A pump rotor turns at up to 120 rpm while its axis circles 0.45 mm off the drive shaft's axis, once backward for each turn. This part joins the two and must live with that bending for good.

Both neighbours have a socket of 3 mm bore (+0.004/0), 6 mm deep, with a ledge at the bottom. The socket mouths face each other 54 mm apart. On the drive side the last 22 mm before the mouth runs inside a hollow of 3.2 mm bore; elsewhere there is a 10 mm chamber. The sockets are hardened stainless with thin walls, 4.5 mm and 5 mm outside. The 5 mm one is the drive shaft's and lies under its two ball bearings: their seat is ground 0.007 mm under size there, and this part must press it out to size.

It carries 0.7 N m at peak, usually about 0.1, and 47 N of thrust. It runs in epoxy resin or amine hardener. Side force on the rotor wears the pump, so keep it low. No play is allowed, since the pump meters. Make 400 a year.

Bending goes through two full cycles a turn, so the part needs a strong, smooth surface and no joints. I grind it from 301 spring wire, 66 mm long. The waist is 2.1 mm: bending is about 3 × 193,000 × 0.45 × 2.1 / 54² = 188 MPa, and the side force about 7 N with the stiffer ends. A plain 3 mm wire would give 268 MPa and 26 N. Torsion at the peak is 16 × 700 / (π × 2.1³) = 385 MPa.

The ends are 3.012 mm and go into the sockets as press fits, without play. On the drive side this swells the bearing seat by 0.012 × 3 / 5 = 0.007 mm, as it must. They stand 0.5 mm proud of the mouths, and 10 mm radius blends run down to the waist from there. The bending therefore peaks on a free ground surface, not at a socket's edge where fretting starts cracks. Each end has a short taper from 2.85 mm to lead it in. The waist leaves 0.55 mm all round in the 3.2 mm hollow.

Pressing in would buckle the waist, so it needs a split guide bush.

The model, in build123d:

```python
"""Flexible shaft."""

from math import sqrt
from build123d import *

def across(y):
    """The plane square to the sketch's y axis (the shaft's length) at y; the profile is mirrored about it."""
    return Plane.XZ.offset(-y)


END_L = 13
S_END = 31.5
S_HOUSING = S_END + END_L
STATOR_LEAD = 12
STAGES = 2
STATOR_L = STAGES * STATOR_LEAD
SLEEVE_IN_END = 7
S_STATOR = S_HOUSING - SLEEVE_IN_END
ROTOR_OVER = 1.5
ROTOR_HEAD_L = 10
HELIX_L = STATOR_L + 2 * ROTOR_OVER
S_ROTOR = S_STATOR - ROTOR_OVER
FLEX_D, FLEX_BLEND_R, FLEX_PROUD = 2.1, 10, 0.5
FLEX_SOCKET = 3
FLEX_GRIP = 6
FLEX_TIGHT = 0.012
FLEX_TIP_D = 2.85
FLEX_TIP_L = 0.4
FLEX_END_D = FLEX_SOCKET + FLEX_TIGHT
FLEX_END_L = FLEX_GRIP + FLEX_PROUD
FLEX_WAIST_Z = FLEX_END_L + sqrt(FLEX_BLEND_R ** 2 - (FLEX_BLEND_R - (FLEX_END_D - FLEX_D) / 2) ** 2)
S_FLEX = S_ROTOR + HELIX_L + ROTOR_HEAD_L - FLEX_GRIP
S_SHAFT = 105
SHAFT_HOLLOW_L = 22
FLEX_L = S_SHAFT + SHAFT_HOLLOW_L + FLEX_GRIP - S_FLEX

shoulder, waist = (FLEX_END_D / 2, FLEX_END_L), (FLEX_D / 2, FLEX_WAIST_Z)
with BuildPart() as wire:  # it bends aside to let the rotor orbit
    with BuildSketch(Plane.XZ):
        with BuildLine():
            Polyline((0, FLEX_L / 2), (0, 0), (FLEX_TIP_D / 2, 0), (FLEX_END_D / 2, FLEX_TIP_L), shoulder)
            TangentArc(waist, shoulder, tangent=(0, -1))
            Line(waist, (FLEX_D / 2, FLEX_L / 2))
            mirror(about=across(FLEX_L / 2))
        make_face()
    revolve(axis=Axis.Z)

result = wire.part
```
